One shaft carries the rotor, the brake and an encoder magnet of a 3,000 rpm servo motor, and drives a gear hub. Heights are from its rear end.
- Magnet holder: a 4.96 mm stem, 6 mm long, enters the rear end.
- Brake hub: 12 mm bore at 9.5 to 22.5 mm, with a 4 × 4 × 10 mm key; 2 Nm. It must not slide off.
- Rear bearing: 15 mm bore at 31.1 to 40.1 mm. A fixed 25 mm hole lies behind it.
- Rotor: 22 mm bore at 48.5 to 80.5 mm.
- Front bearing: 20 mm bore at 89 to 98 mm, which locates the shaft.
- Output end: plain, for a 19 mm clamping hub that reaches from 103.5 mm to the shaft's end at 129.5 mm.
- Torque 1.6 Nm, peak 4.8 Nm; 400 a year.

Strength is no issue: at the 18.98 mm output end the peak gives 16 × 4,800 / (π × 18.98³) = 3.6 MPa. The brake's seat is weaker: on the 9.49 mm left under its keyway, 2 Nm give 16 × 2,000 / (π × 9.49³) = 12 MPa, still little for a steel shaft. Straightness and fits decide, so the shaft is turned from quenched and tempered 42CrMo4 and its seats are ground.

Diameters rise from the rear in steps, 12, 14.5, 15, 19 and 22 mm, up to a 25 mm collar. Rear bearing and rotor slide on from behind, the front bearing from the other end against the collar. The bearing seats are 0.01 mm over the bore for a light press, and a short cone leads each ring on. A grinding wheel can't cut a sharp corner at the two bearing shoulders, and the bearings' own corners clear a radius of only 0.3 mm; a larger one would hold the rings off their shoulders. So each bearing seat has an undercut at its shoulder, 2 mm wide and 0.2 mm deep, where the wheel runs out. The undercut's own corner is turned to a radius of 0.4 mm at most, which rises only 0.4 − 0.2 = 0.2 mm over the seat. Of each ring's 9 mm, 7 mm still lie over the ground seat.

The rotor seat is 0.04 mm under its bore for adhesive. Peak shear in the bond is 4,800 / (11 × π × 22 × 32) = 0.2 MPa, so no key is needed there. The brake hub has its keyway, 2.5 mm deep, and a circlip groove behind it. A 5 mm hole, 7.5 mm deep, takes the magnet's stem.

The part in build123d (millimetres):

```python
"""Motor shaft. Its rear end lies at z = 0. Names that begin with X_ are places along the motor's axis, on which the rear end lies at X_SHAFT; less X_SHAFT, they are heights from the rear end."""

import math
from build123d import *

BREAK = 0.5  # edge break and lead-in
SEAT = 0.01  # a bearing's journal over its bore, k5
UNDERCUT_W, UNDERCUT_DEPTH = 2, 0.2  # at each bearing's shoulder; its corner is turned to a radius of 0.4 at most
RECESS_DEPTH = 22
FRAME_L = 51.5
SHIELD_T = 10.5
FLANGE_T = 10
X_FLANGE = RECESS_DEPTH - FLANGE_T
X_FRAME = X_FLANGE - FRAME_L
X_SHIELD = X_FRAME - SHIELD_T
SHIELD_LIP_Z = 2
BRAKE_SEAT_Z = -2
FLANGE_LIP_Z = -0.5
STACK_L = 30
X_STATOR = -28
ROTOR_BORE = 22
ROTOR_L = 32
X_ROTOR = X_STATOR - (ROTOR_L - STACK_L) / 2
FRONT_BEARING, REAR_BEARING = (20, 37, 9), (15, 32, 9)  # 6904 and 6002
WAVE_H = 1.6
X_FRONT_BEARING = X_FLANGE + FLANGE_LIP_Z
X_REAR_BEARING = X_SHIELD + SHIELD_LIP_Z + WAVE_H
BRAKE_CLIP = (11.5, 1.1, 1, 3.3, 1.8, 1.7, 3.4, 3.3)  # DIN 471 12
BRAKE_FLANGE = 3
BRAKE_BORE = 12
BRAKE_HUB_L = 13
X_BRAKE = X_SHIELD + BRAKE_SEAT_Z
X_BRAKE_HUB = X_BRAKE - BRAKE_FLANGE
HOLDER_STEM_D = 5
HOLDER_STEM_L = 6
GLUE = 0.04
X_SHAFT, X_SHAFT_END, SHAFT_D = -77.5, 52, 19
SHAFT_COLLAR_D, SHAFT_STEP_D, SHAFT_NECK_D = 25, 19, 14.5
BRAKE_KEY = (4, 10, 2.5, 1.8)  # DIN 6885: width, length, depth in the shaft, depth in the hub
X_BRAKE_KEY = X_BRAKE_HUB - BRAKE_HUB_L / 2
TOOTH_BREAK = 0.3
RUN_PLAY = 0.02  # a shaft under the bore of its hub
UP = (Align.CENTER, Align.CENTER, Align.MIN)


def bevelled(section):
    """The corners (diameter, z) of a half section, with its chamfers laid out."""
    corners = []
    for k, (d, z, *size) in enumerate(section):
        if not size:
            corners.append((d, z))
            continue
        for other in (section[k - 1], section[(k + 1) % len(section)]):
            share = size[0] / math.hypot((other[0] - d) / 2, other[1] - z)
            corners.append((d + (other[0] - d) * share, z + (other[1] - z) * share))
    return corners


def half_section(section):
    with BuildSketch(Plane.XZ) as sketch:
        with BuildLine():
            Polyline(*[(d / 2, z) for d, z in bevelled(section)], close=True)
        make_face()
    return sketch.sketch


def groove(d, d_other, z, width):
    return half_section([(d, z), (d_other, z), (d_other, z + width), (d, z + width)])


SHAFT_STEPS = [  # diameter, and where it ends
    (BRAKE_BORE - RUN_PLAY, X_BRAKE_HUB), (SHAFT_NECK_D, X_REAR_BEARING - 1), (REAR_BEARING[0] + SEAT, X_REAR_BEARING + REAR_BEARING[2]), (SHAFT_STEP_D, X_ROTOR),
    (ROTOR_BORE - GLUE, X_ROTOR + ROTOR_L), (SHAFT_COLLAR_D, X_FRONT_BEARING), (FRONT_BEARING[0] + SEAT, RECESS_DEPTH + 1), (SHAFT_D - RUN_PLAY, X_SHAFT_END)]
SHAFT_L, HOLDER_HOLE = X_SHAFT_END - X_SHAFT, HOLDER_STEM_L + 1.5
BRAKE_CLIP_Z = X_BRAKE_HUB - BRAKE_HUB_L - BRAKE_CLIP[1] - X_SHAFT
KEYWAY_Z, KEYWAY_FLOOR = X_BRAKE_KEY - X_SHAFT, BRAKE_BORE / 2 - BRAKE_KEY[2]


def shaft_section():
    section = [(0, 0), (SHAFT_STEPS[0][0], 0, BREAK)]
    for (d, x), (d_next, _) in zip(SHAFT_STEPS, SHAFT_STEPS[1:]):
        z, rises = x - X_SHAFT, d_next > d
        if abs(d_next - d) < 2:  # a cone leads the bearing on
            section += [(d, z - (not rises)), (d_next, z + rises)]
        else:
            section += [(d, z), (d_next, z, TOOTH_BREAK)] if rises else [(d, z, TOOTH_BREAK), (d_next, z)]
    return section + [(SHAFT_STEPS[-1][0], SHAFT_L, BREAK), (0, SHAFT_L)]


with BuildPart() as shaft:
    revolve(half_section(shaft_section()), axis=Axis.Z)
    revolve(groove(BRAKE_CLIP[0], SHAFT_NECK_D, BRAKE_CLIP_Z, BRAKE_CLIP[1]), axis=Axis.Z, mode=Mode.SUBTRACT)
    for bore, shoulder_d, x in ((REAR_BEARING[0], SHAFT_STEP_D, X_REAR_BEARING + REAR_BEARING[2] - UNDERCUT_W), (FRONT_BEARING[0], SHAFT_COLLAR_D, X_FRONT_BEARING)):
        revolve(groove(bore + SEAT - 2 * UNDERCUT_DEPTH, shoulder_d, x - X_SHAFT, UNDERCUT_W), axis=Axis.Z, mode=Mode.SUBTRACT)  # the grinding wheel runs out here
    Cylinder(HOLDER_STEM_D / 2, HOLDER_HOLE, align=UP, mode=Mode.SUBTRACT)
    with BuildSketch(Plane.YZ.offset(KEYWAY_FLOOR)):
        with Locations((0, KEYWAY_Z)):
            SlotOverall(BRAKE_KEY[1], BRAKE_KEY[0], rotation=90)
    extrude(amount=BRAKE_KEY[0], mode=Mode.SUBTRACT)

result = shaft.part
```
